- Stub axle on one side of a robot's wrist drum. It steadies the drum in the forearm's fork, and a drive shaft passes through it.
- Datum: the drum's side face and the bend axis. "Out" is away from the drum.
- The drum has a 31 mm bore through a 9 mm wall, and six M3 threads, also right through it, on a 40 mm circle from 30°.
- Fork bearing: 50 × 65 × 7 mm, from 3 to 10 mm out. A loose ring, 54 mm across, fills the 3 mm beneath it.
- Drive shaft: 8 mm, on two 8 × 16 × 5 mm bearings. Their inner rings span from 7 mm inside the face to 12 mm out. A 9 mm spacer, bonded in between them, holds the shaft's seal.
- A pulley's flange turns 14.5 mm out; its 10.5 mm hub reaches in to the bearing.
- Grease in the drum, at up to 0.2 bar, must not pass round the outside of this piece.
- Radial load: 600 N in an emergency stop.
- 300 a year.

Two sets of bearings and the drum's bore must share one axis, so this is a turned piece, in 6061. At 600 N strength isn't in question; weight at the wrist is.

A spigot of 30.96 mm, 7 mm long, centres it in the drum. The journal is 50.02 mm, a light press for the thin bearing. A 54 mm head, 3 mm thick, begins 10 mm out and traps the bearing's inner ring against the loose ring. It doesn't pinch them: the piece seats on the drum's face, and a bearing may be 0.12 mm under its 7 mm width. The press holds the inner ring.

Inside, a straight bore of 15.99 mm takes both small bearings from the drum side, up to a 1 mm lip at the outer end. With the 9 mm spacer between them, their centres are 14 mm apart. The lip's 13 mm opening lets the pulley's hub in, and the end face stops 1.5 mm short of the pulley's flange.

The spigot has a groove 2 mm wide for an O-ring of 1.5 mm cord, squeezed to 1.15 mm, which holds the grease. Six M3 × 18 screws sit in counterbores and enter the drum by 8.5 mm. Their threads open into the grease outside the O-ring, so they go in with threadlocker, which seals them.

CAD program (CadQuery, mm):

```python
"""Trunnion."""

import cadquery as cq

PLAY = 0.04
SNUG = 0.02
LIGHT = 0.01
LEAD_IN = 0.5
CLEARANCE = {2.5: 2.9, 3: 3.4, 4: 4.5, 5: 5.5, 6: 6.6, 8: 9}

WRIST_BEARING, WRIST_BEARING_X = (50, 65, 7), -30
DRUM_HALF = 27
TRUNNION_BORE = 31
TRUNNION_SPIGOT, TRUNNION_HEAD, SMALL_BEARING = 7, (54, 3), (8, 16, 5)
CORD_GROOVE = (2, 1.15)
TRUNNION_GROOVE = 4.5
SCREW_D, SCREW_PCD, SCREW_GRIP, COUNTERBORE = 3, 40, 9.5, 6
JOURNAL_END = -WRIST_BEARING_X + WRIST_BEARING[2] - DRUM_HALF
TRUNNION_END = JOURNAL_END + TRUNNION_HEAD[1]
TRUNNION_ROOT = TRUNNION_BORE - 2 * CORD_GROOVE[1]

seat_r = (SMALL_BEARING[1] - LIGHT) / 2
spigot_r = (TRUNNION_BORE - PLAY) / 2
journal_r = (WRIST_BEARING[0] + SNUG) / 2
head_r = TRUNNION_HEAD[0] / 2

# (radius, height)
TRUNNION = [
    (seat_r, -TRUNNION_SPIGOT + 0.3),
    (seat_r + 0.3, -TRUNNION_SPIGOT),
    (spigot_r - LEAD_IN, -TRUNNION_SPIGOT),
    (spigot_r, -TRUNNION_SPIGOT + LEAD_IN),
    (spigot_r, 0),
    (journal_r - LEAD_IN, 0),
    (journal_r, LEAD_IN),
    (journal_r, JOURNAL_END),
    (head_r, JOURNAL_END),
    (head_r, TRUNNION_END - LEAD_IN),
    (head_r - LEAD_IN, TRUNNION_END),
    (6.5, TRUNNION_END),
    (6.5, TRUNNION_END - 1),
    (seat_r, TRUNNION_END - 1),
]

trunnion = cq.Workplane("XZ").polyline(TRUNNION).close().revolve(360, (0, 0), (0, 1))

cord_groove = (
    cq.Workplane("XY")
    .workplane(offset=-TRUNNION_GROOVE)
    .circle(TRUNNION_BORE / 2)
    .circle(TRUNNION_ROOT / 2)
    .extrude(CORD_GROOVE[0])
)
trunnion = trunnion.cut(cord_groove)

# Trunnion screws
trunnion = (
    trunnion.faces(">Z")
    .workplane(origin=(0, 0, TRUNNION_END))
    .polarArray(SCREW_PCD / 2, 30, 360, 6)
    .cboreHole(CLEARANCE[SCREW_D], COUNTERBORE, TRUNNION_END - SCREW_GRIP)
)

result = trunnion
```
